Track tension on this crawler comes from grease pumped between a moving cylinder and a fixed piston. Design the piston; 400 a year.

Distances run forward from the bulkhead that it pushes against:
- Bulkhead: 20 thick, with a 31 mm hole that has a flat 11.5 from the axis on the outboard side. An M10 set screw comes up through its mid-thickness. The piston goes in blind, from the front.
- Cylinder: bore 40, 94 deep from its mouth, with a wiper in the first 5 and a lead-in up to 8. The mouth stands at 83 with a new track, moves back to 33 and forward to 103 as the track wears.
- Grease valve: M14 x 1.5, 16 long, on a copper ring. It must face outboard, and the socket for its 19 mm hexagon, 30 mm in outside diameter, must clear the bulkhead.
- Pressure: 30 MPa at worst, so 37.4 kN.
- Mud and water reach the exposed rod.

Full retreat leaves 33 mm between bulkhead and cylinder, so the head is 33 long and the rod adds 92. Right back, the rod stops 2 mm short of the bore's floor. Fully forward, its seal groove still lies just past the lead-in.

It is turned from C45. The rod is 39.85 mm in diameter, ground and hard chromed against rust. An O-ring 34 x 3.5 and a backup ring share a groove 6 mm from the tip.

The 55 mm head spreads 37.4 kN on the bulkhead. A milled flat gives the copper ring its face. The valve port sits 18 mm from the bulkhead, so the socket clears by 3, and a 12 mm drilling leads the grease to the tip.

The 30 mm spigot has a flat that keeps the valve outboard. A 16 mm cone at its end finds the hole blind, and the set screw bears on the parallel part.

The model, in build123d:

```python
"""Grease piston. Its head bears on the bulkhead at z = 0; grease goes from the valve on +x to the tip. The spigot's flat runs out on a cone, which finds the bulkhead's hole."""

import math
from build123d import *

HIGH = (Align.CENTER, Align.CENTER, Align.MAX)
LEAD_IN = 1
DRILL_ANGLE = 140
PISTON_D, PISTON_L, HEAD_D, HEAD_L, HEAD_FLAT, GREASE_WAY_D = 39.85, 92, 55, 33, 25, 12
GLAND_D = 34.3
GLAND_W = 6.2
GLAND_AT = 6
SPIGOT_D = 30
SPIGOT_L = 18
SPIGOT_FLAT = 11
CONE_L = 16
CONE_TIP_D = 12
VALVE_THREAD = 14
VALVE_PITCH = 1.5
VALVE_TAP_L = 17.5
VALVE_AT = 18  # from the bulkhead: a socket 30 in outside diameter clears it by 3


def tan(degrees):
    return math.tan(math.radians(degrees))


def half_section(*points):
    """An outline of (radius, height), to revolve about Z."""
    with BuildSketch(Plane.XZ) as section:
        Polygon(*points, align=None)
    return section.sketch


def drilled(d, depth):
    """The half section of a blind hole that goes down from z = 0, with the drill's point."""
    return half_section((0, 0), (d / 2, 0), (d / 2, -depth), (0, -depth - d / 2 / tan(DRILL_ANGLE / 2)))


def tapped_hole(thread, thread_l, drill_d, drill_l):
    """The room of a blind tapped hole that goes down from z = 0."""
    with BuildPart() as hole:
        revolve(drilled(drill_d, drill_l), Axis.Z)
        Cylinder(thread / 2, thread_l, align=HIGH)
    return hole.part


def ring(bore, outside, width, start=0):
    with BuildPart() as part:
        with BuildSketch(Plane.XY.offset(start)):
            Circle(outside / 2)
            Circle(bore / 2, mode=Mode.SUBTRACT)
        extrude(amount=width)
    return part.part


head, rod, spigot, tip = HEAD_D / 2, PISTON_D / 2, SPIGOT_D / 2, HEAD_L + PISTON_L
gland, tail = tip - GLAND_AT, SPIGOT_L + CONE_L
port = tapped_hole(VALVE_THREAD, VALVE_TAP_L, VALVE_THREAD - VALVE_PITCH, HEAD_FLAT)
with BuildPart() as way:
    revolve(drilled(GREASE_WAY_D, tip - VALVE_AT), Axis.Z)
with BuildPart() as piston:
    revolve(half_section(
        (0, -tail), (CONE_TIP_D / 2, -tail), (spigot, -SPIGOT_L), (spigot, 0),
        (head - LEAD_IN, 0), (head, LEAD_IN), (head, HEAD_L - LEAD_IN), (head - LEAD_IN, HEAD_L), (rod, HEAD_L), (rod, tip - 2 * LEAD_IN), (rod - LEAD_IN, tip), (0, tip),
    ), Axis.Z)
    # groove for an O-ring 34 x 3.5 and its backup ring
    add(ring(GLAND_D, HEAD_D, GLAND_W, gland - GLAND_W), mode=Mode.SUBTRACT)
    with Locations((HEAD_FLAT, 0, 0)):
        Box(head, HEAD_D, HEAD_L, align=(Align.MIN, Align.CENTER, Align.MIN), mode=Mode.SUBTRACT)
    with Locations((SPIGOT_FLAT, 0, 0)):
        Box(spigot, SPIGOT_D, tail, align=(Align.MIN, Align.CENTER, Align.MAX), mode=Mode.SUBTRACT)
    with Locations((0, 0, tip)):
        add(way.part, mode=Mode.SUBTRACT)
    with Locations(Pos(HEAD_FLAT, 0, VALVE_AT) * Rot(0, 90, 0)):
        add(port, mode=Mode.SUBTRACT)

result = piston.part
```
